Through this part the user watches a tool move up and down inside an upright tower. Its needle picks up and seats sample tips below the tower, and lifts them into it. The part closes the tower's left side and front over the lowest 219 mm, standing on a flat plate. An opaque cover stands on top of it, in the same grooves. The origin is the needle's axis, with x to the right and y to the rear. Two upright grooves hold it, each 2.6 mm wide and 4 mm deep. One is centred on x = -32, opens forward and has its floor at y = 41. The other is centred on y = -49, opens to the left and has its floor at x = 31. Both are open at the top. The moving tool sweeps out to x = -29 and y = -18. The tower's outer skin must not stand beyond x = -34.5 or y = -51.5. Hands touch the part, and acetonitrile is used nearby. 150 a year.

Two flat panes would need a joint just where the user looks, at the front left corner. One sheet with one upright bend has none, and it slides into both grooves from above without screws.

I take 2 mm clear acrylic, laser-cut flat and bent hot over a form. The laser leaves a clear edge, and a simple form is all the tooling. The bend has an inside radius of 2.5 mm. Laser and bending leave stress in the sheet, and stressed acrylic crazes at a mere splash of acetonitrile. So the bent window is annealed at 80 °C for two hours, and cools slowly in the oven.

The side leg is 90.7 mm long and the front leg 63.7, measured over the corner. Each enters its groove by 3.7 of the 4 mm, and the sheet has 0.6 mm of play in the groove's width, which takes up a bend that isn't quite square. The inner face lies at x = -31, 2 mm clear of the tool.

Acrylic crazes if acetonitrile stays on it. I accept that for its clarity. A spoilt window lifts out once the cover above it is off.

The model, in CadQuery:

```python
"""Tower window. The white cover and the clear window have one section."""

import cadquery as cq

SHEET = 2
BEND_R = 2.5
SEAM = 0.3
TOWER_END = 3
WINDOW_TOP = 222
TOWER_LEFT = -33
TOWER_FRONT = -50
WINDOW_H = WINDOW_TOP - TOWER_END
GROOVE_DEPTH = 4
RETURN_Y = 37
STRIP_X = 27

x, y, depth = TOWER_LEFT, TOWER_FRONT, GROOVE_DEPTH - SEAM

result = (
    cq.Workplane("XY")
    .polyline([
        (x, y),
        (STRIP_X + depth, y),
        (STRIP_X + depth, y + SHEET),
        (x + SHEET, y + SHEET),
        (x + SHEET, RETURN_Y + depth),
        (x, RETURN_Y + depth),
    ])
    .close()
    .extrude(WINDOW_H)
    # the bend, inside and outside
    .edges(cq.selectors.NearestToPointSelector((x + SHEET, y + SHEET, WINDOW_H / 2)))
    .fillet(BEND_R)
    .edges(cq.selectors.NearestToPointSelector((x, y, WINDOW_H / 2)))
    .fillet(BEND_R + SHEET)
)
```
